Inside a wheelchair's headrest, one upright member carries the pad plate in front and the plastic shell behind, and passes their load down to the adjusting links. Measured from the headrest's middle, x rearward and y up, the 3 mm pad plate has its rear face at x −25 and spans y −12 to 32; the shell rests at x 60 and is held by two M5 screws from behind at y −12 and 28. The links stand 10 mm apart, with M5 bolts at (63.1, −79.9) and (78.5, −84.3), and the way out through the shell is a slot 12 mm wide. A heavy rider's head, doubled for bumps, pushes rearward with 220 N at y 10. It is used outdoors, and 600 are needed a year.

All the interfaces lie in one upright plane, so a single flat profile can join them. I cut it by laser from 10 mm S235: that fills the space between the links, passes the 12 mm slot, and leaves enough edge for M5 threads.

The two shell screws enter the rear edge at y −12 and 28, with 12 mm of thread. The front edge gives the pad plate a 28 mm weld. Below, two 5.5 mm holes take the link bolts, so the stem can't turn on a single one.

The neck that leaves the shell is the weakest place, about 11 mm wide where the stress is greatest. The head's push acts about 58 mm above it: 220 × 58 / (10 × 11² / 6) = 63 MPa, about a quarter of the steel's yield. Rounded inner corners ease the change from neck to body. Powder coat follows welding.

The part in CadQuery (millimetres):

```python
"""Headrest stem."""

import math
import cadquery as cq


def polar(origin, radius, angle):
    return (origin[0] + radius * math.cos(math.radians(angle)), origin[1] + radius * math.sin(math.radians(angle)))


def heading(start, end):
    return math.degrees(math.atan2(end[1] - start[1], end[0] - start[0]))


class Frame:
    """A link's own axes in the side view."""

    def __init__(self, origin, angle):
        self.origin, self.angle = origin, angle

    def __call__(self, along, up):
        return polar(polar(self.origin, along, self.angle), up, self.angle + 90)

    def local(self, point):
        return polar((0, 0), math.dist(self.origin, point), heading(self.origin, point) - self.angle)


SEAT_TILT = 32
BACK_ANGLE = 103
SEAT = Frame((630, 210), -SEAT_TILT)
BACK = Frame(SEAT(129, 127), -SEAT_TILT - (BACK_ANGLE - 90))
HEAD_BAR_T = 10
HEAD_LINK_PITCH = 16
HEAD_LINK_HIGH = (-30, 519)
HEAD = Frame((1136, 738), -29)
HEAD_SEAM = -28
HEAD_PLATE_T = 3
HEAD_BOSS = 60
HEAD_SCREWS = (-12, 28)


def outline(*corners):
    """A polygon; a corner (x, y, r) is rounded."""
    ends = []
    for before, corner, after in zip(corners[-1:] + corners[:-1], corners, corners[1:] + corners[:1]):
        turn = (heading(corner, after) - heading(before, corner) + 180) % 360 - 180
        setback = corner[2] * math.tan(math.radians(abs(turn) / 2)) if len(corner) > 2 else 0
        ends.append((polar(corner, setback, heading(corner, before)), polar(corner, setback, heading(corner, after))))
    wire = cq.Workplane("XY").moveTo(*ends[0][1])
    for enter, leave in ends[1:] + ends[:1]:
        wire = wire.lineTo(*enter)
        if math.dist(enter, leave) > 1e-6:
            wire = wire.tangentArcPoint(leave, relative=False)
    return wire.close()


TAP_DRILL = {3: 2.5, 4: 3.3, 5: 4.2, 6: 5, 8: 6.8, 10: 8.5}


def tapped(start, way, size, length):
    """A drilled hole with its point; the first part is drawn at the major diameter."""
    start, way = cq.Vector(*start), cq.Vector(*way)
    d, depth = TAP_DRILL[size], length + size / 2 + 1
    thread = cq.Solid.makeCylinder(size / 2, length, start, way)
    drill = cq.Solid.makeCylinder(d / 2, depth, start, way)
    point = cq.Solid.makeCone(d / 2, 0, d / 2 * math.tan(math.radians(31)), start + way * depth, way)
    return cq.Workplane(obj=thread).union(cq.Workplane(obj=drill)).union(cq.Workplane(obj=point))


def link_eyes(first):
    return [first, (first[0] + HEAD_LINK_PITCH, first[1])]


eyes = [HEAD.local(BACK(*p)) for p in link_eyes(HEAD_LINK_HIGH)]
(ax, ay), (bx, by), front = *eyes, HEAD_SEAM + HEAD_PLATE_T
edge = outline((ax - 6, ay - 11, 6), (bx + 11, by - 6, 6), (HEAD_BOSS + 2, -36, 10), (HEAD_BOSS, -30), (HEAD_BOSS, 38, 4), (front, 24), (front, -4), (42, -16, 10), (ax - 2, ay + 20, 20), (ax - 11, ay + 4, 4))

result = edge.pushPoints(eyes).circle(5.5 / 2).extrude(HEAD_BAR_T / 2, both=True)
for y in HEAD_SCREWS:
    result = result.cut(tapped((HEAD_BOSS, y, 0), (-1, 0, 0), 5, 12))
```
